A servo motor's encoder sits on the rear of its housing and needs a lid that also carries the signal connector. Take the housing's rear face as datum, with y up.

- The housing's rear face is 88.5 mm across, and an ear from x = 14 to 28 stands out of it to y = 47, repeated every 90°. It offers a rim 73.92 mm across and 4.5 high, with an O-ring in it, and four M3 threads, one in each ear, at (22.5, 41.5), repeated every 90°.
- The encoder, with its plug and wire loop, fills a 62 mm circle to 24 mm behind the datum. Only its foot, inside the rim, and the heads of its three screws reach further out: the foot to 67.8 mm, up to 4 behind, and the heads, at 30°, 150° and 270° from x, to 65.6 mm, up to 6.4 behind.
- A receptacle faces up at x = -17.5, 17 behind the datum: flange 24 square, M3 screws 18 apart, body 12 across, underside at height 40.
- Beside it, at x = 3.5, a spare port 8 across is closed by a lid 17 × 24; M3 screws at x = -1, 8.5 behind the datum, and x = 8, 25.5 behind.
- IP67, in coolant and dust. Service staff must get the cover off its greased seal without harm.
- 30,000 a year.

A closed cup with a flat connector block suits die-cast A380: the cup is drawn along the shaft, and one slide draws both ports from above.

The bore is turned to 74 mm, with a 0.6 mm lead-in that eases the O-ring over the edge. Walls are about 3 mm. Under the block the room ends in a flat ceiling at height 31.6, which leaves 8.4 mm of metal. The M3 threads are 6.2 deep and their drill points end within it, so no screw opens a leak.

The block's top is milled flat at height 40. Each port has a recess 1.15 deep for an O-ring of 1.5 mm cord, squeezed by 23% when receptacle or lid is down.

Four ears on a 4.5 mm flange take the screws. Two notches, 8 wide and 1.5 high, open under the flange for a blade.

CAD program (CadQuery, mm):

```python
"""Encoder cover."""

from math import radians, tan
import cadquery as cq

DRAFT, CORE_DRAFT = 1.5, 3  # outside and deep cores; shallow cores
STOCK = 0.5  # left for machining
BLEND = 0.8
DRILL_POINT = 140
PITCH = {3: 0.5, 4: 0.7, 6: 1}  # ISO 261 coarse threads
CLEARANCE = {3: 3.4, 4: 4.5, 6: 6.6}  # ISO 273 medium
CORD = 1.5
GLAND_DEPTH = 1.15
MOUTH, MOUTH_L = 0.6, 1  # the bore's lead-in for the O-ring: on the radius, and along the axis
NECK_D = 88.5
EAR_IN, EAR_OUT, EAR_TOP, EAR_CORNER, EAR_SCREW = 14, 28, 47, 2, (22.5, 41.5)
RIM_BORE = 68
RIM_H = 4.5
M3_THREAD = 6.2
COVER_D, COVER_L, COVER_FLANGE_T, COVER_CORNER = 79.6, 29, 4.5, 0.8
BLOCK_NEAR, BLOCK_FAR, BLOCK_TOP = -30, 12.5, 40
SIGNAL_X, SIGNAL_Z = -17.5, 17
COVER_BORE, COVER_WALL, CEILING = 74, 3, 31.6
SIGNAL_PORT = 13
SPARE_PORT = 8
SPARE_X = 3.5
SPARE_SCREWS = ((-4.5, 8.5), (4.5, -8.5))
SIGNAL_RING, SPARE_RING = 14, 9  # bores of the O-rings
PRY_W, PRY_H, PRY_R, PRY_ANGLES = 8, 1.5, 41, (200, 300)  # notches for a blade, to lift the cover off its greased O-ring
SIGNAL_SCREWS = 18


def slope(angle):
    return tan(radians(angle))


def pinwheel(x, y):
    return [(x, y), (-y, x), (-x, -y), (y, -x)]


def grid(dx, dy, x=0, y=0):
    return [(x + i * dx / 2, y + j * dy / 2) for i, j in ((-1, -1), (1, -1), (1, 1), (-1, 1))]


def level(height):
    """A horizontal plane over the axis, facing down to it; its x is the piece's x, its y the piece's z."""
    return cq.Workplane("XZ", origin=(0, height, 0))


def turned(points):
    """A profile of (radius, z) points, revolved; a third number rounds that corner."""
    outline = [p[:2] for p in points]
    section = cq.Sketch().polygon(outline + outline[:1])
    for r, z, radius in (p for p in points if len(p) > 2):
        section = section.vertices(cq.NearestToPointSelector((r, z, 0))).fillet(radius).reset()
    return cq.Workplane("XZ").placeSketch(section).revolve(360, (0, 0, 0), (0, 1, 0))


def rounded(width, height, radius):
    return cq.Sketch().rect(width, height).vertices().fillet(radius).reset()


def tap_drill(d, depth):
    """Diameter and full depth of the drill under a blind thread."""
    return d - PITCH[d], depth + 1.6 * PITCH[d]


def tapped(d, depth):
    """A blind thread from z = 0 down, with the drill's point."""
    drill, drill_depth = tap_drill(d, depth)
    return turned([
        (0, 1),
        (d / 2, 1),
        (d / 2, -depth),
        (drill / 2, -depth),
        (drill / 2, -drill_depth),
        (0, -drill_depth - drill / 2 / slope(DRILL_POINT / 2)),
    ])


SWING = 86  # radius that clears every corner of the castings
COVER_SCREWS = pinwheel(*EAR_SCREW)


def ear():
    """One of the four ears that carry the cover's screws."""
    foot = RIM_BORE / 2 - 4
    return (
        cq.Workplane("XY", origin=((EAR_IN + EAR_OUT) / 2, (EAR_TOP + foot) / 2, -STOCK))
        .placeSketch(rounded(EAR_OUT - EAR_IN, EAR_TOP - foot, EAR_CORNER))
        .extrude(COVER_FLANGE_T + STOCK, taper=-DRAFT)
    )


COVER_TURNED = [(COVER_BORE / 2 + MOUTH, 0), (COVER_BORE / 2, MOUTH_L), (COVER_BORE / 2, RIM_H + 0.3), (CEILING - 1, RIM_H + 0.3)]
BLOCK_HOLES = grid(SIGNAL_SCREWS, SIGNAL_SCREWS, SIGNAL_X, SIGNAL_Z) + [(SPARE_X + x, SIGNAL_Z - y) for x, y in SPARE_SCREWS]  # on a level: (x, z)
BLOCK_PORTS = ((SIGNAL_X, SIGNAL_PORT), (SPARE_X, SPARE_PORT))
RING_SEATS = ((SIGNAL_X, SIGNAL_RING + 2 * CORD), (SPARE_X, SPARE_RING + 2 * CORD))


def cover_core():
    inside, depth = COVER_BORE / 2 - STOCK, COVER_L - COVER_WALL
    core = turned([(0, -STOCK), (inside, -STOCK), (inside - depth * slope(DRAFT), depth, 1.5), (0, depth)])
    ceiling = (
        cq.Workplane("XY", origin=(0, CEILING + COVER_WALL * 3 / 2, RIM_H + 1))
        .rect(COVER_D, COVER_WALL * 3)
        .extrude(COVER_L, taper=-DRAFT)
    )
    return core.cut(ceiling)


def cast_encoder_cover():
    parting, lean = COVER_FLANGE_T, slope(DRAFT)
    rise = (COVER_L - parting) * lean
    block_h = BLOCK_TOP / 2 + STOCK / 2 + rise
    block = (
        cq.Workplane("XY", origin=((BLOCK_NEAR + BLOCK_FAR) / 2, BLOCK_TOP / 2 + block_h / 2, parting))
        .rect(BLOCK_FAR - BLOCK_NEAR, block_h)
        .extrude(COVER_L - parting, taper=DRAFT)
    )
    casting = turned([
        (0, -STOCK),
        (NECK_D / 2, -STOCK),
        (NECK_D / 2 + parting * lean, parting),
        (COVER_D / 2, parting, BLEND),
        (COVER_D / 2 - rise, COVER_L - COVER_CORNER),
        (COVER_D / 2 - rise - COVER_CORNER, COVER_L),
        (0, COVER_L),
    ])
    for angle in (0, 90, 180, 270):
        casting = casting.union(ear().rotate((0, 0, 0), (0, 0, 1), angle))
    casting = casting.union(block)
    notch = (
        cq.Workplane("XY", origin=(PRY_R + PRY_W / 2, 0, -STOCK))
        .placeSketch(rounded(PRY_W, PRY_W, 1))
        .extrude(STOCK + PRY_H, taper=CORE_DRAFT)
    )
    for angle in PRY_ANGLES:
        casting = casting.cut(notch.rotate((0, 0, 0), (0, 0, 1), angle))
    casting = casting.cut(cover_core())
    for x, d in BLOCK_PORTS:
        casting = casting.cut(level(BLOCK_TOP + 1).moveTo(x, SIGNAL_Z).circle(d / 2).extrude(BLOCK_TOP / 2.5, taper=DRAFT))
    return casting


cover = cast_encoder_cover()
cover = cover.cut(turned([(0, -1), (SWING, -1), (SWING, 0), *COVER_TURNED, (0, COVER_TURNED[-1][1])]))
cover = cover.cut(
    cq.Workplane("XY")
    .box(COVER_D, 2 * STOCK, COVER_L, centered=(True, False, False))
    .translate((0, BLOCK_TOP, COVER_FLANGE_T))
)
for x, d in RING_SEATS:
    cover = cover.cut(level(BLOCK_TOP).moveTo(x, SIGNAL_Z).circle(d / 2).extrude(GLAND_DEPTH))
thread = tapped(3, M3_THREAD).rotate((0, 0, 0), (1, 0, 0), -90)
for x, z in BLOCK_HOLES:
    cover = cover.cut(thread.translate((x, BLOCK_TOP, z)))
cover = cover.cut(cq.Workplane("XY").pushPoints(COVER_SCREWS).circle(CLEARANCE[3] / 2).extrude(COVER_L))

result = cover
```
